Under the plate of a magnetic stirrer a small motor turns two magnets at up to 1,500 rpm, and this part joins its shaft to the steel yoke that carries them. Measured from the shaft's end, the 5 mm shaft has a flat over its last 10 mm that leaves 4.3 mm across, the motor's spigot begins 16 mm below, and the underside of the 2 mm yoke must sit 5 mm above, without a gauge to set it. The yoke has a 7.95 mm hole in its middle, and the magnets on top of it, 20 mm across and 6 mm high, leave 10 mm between them; the joint passes 33 N mm in warm, sometimes damp air, and 20,000 are needed a year.

The yoke's height has to come right by itself, so the bore is blind: its floor stands on the shaft's end, 12 mm up, and the yoke's shoulder lies 5 mm above that floor.

I turn the hub from C260 brass. It does not rust in damp air and is ductile enough for its end to be staked cold over the yoke. The 8 mm spigot fills the yoke's hole, and the staked head, 9.2 mm across and 0.8 mm high, fits between the magnets with 0.4 mm to spare on each side.

An M3 set screw bears on the shaft's flat, 7 mm up, which is the middle of the flat's length. So the flat, and not friction alone, passes the 33 N mm. The 12 mm outside diameter lets it engage over 3.3 mm of thread, or six turns, and a 4 mm long screw ends 0.2 mm below the surface, so nothing sticks out as it spins.

The hub's lower end stays 4 mm clear of the motor's spigot.

CAD program (OpenSCAD, mm):

```openscad
// Rotor hub. Its knurled spigot is staked over the yoke.

$fn = 96;
eps = 0.01;

SHAFT_D = 5;
HUB_D = 12;
HUB_H = 17;
HUB_SEAT = 12;
HUB_SPIGOT = 8;
HUB_HEAD = 9.2;
HUB_HEAD_H = 0.8;
SET_SCREW = 3;
SET_SCREW_Z = 7;
HUB_BORE = SHAFT_D + 0.02;
YOKE_T = 2;
staked = true;

tail = HUB_HEAD_H * pow(HUB_HEAD / HUB_SPIGOT, 2);

module hub() {
    difference() {
        union() {
            cylinder(d = HUB_D, h = HUB_H);
            cylinder(d = HUB_SPIGOT, h = HUB_H + YOKE_T + (staked ? 0 : tail));
            if (staked)
                translate([0, 0, HUB_H + YOKE_T])
                    cylinder(d = HUB_HEAD, h = HUB_HEAD_H);
        }
        translate([0, 0, -eps])
            cylinder(d = HUB_BORE, h = HUB_SEAT + eps);
        translate([0, 0, SET_SCREW_Z])
            rotate([0, 90, 0])
                cylinder(d = SET_SCREW, h = HUB_D);
    }
}

hub();
```
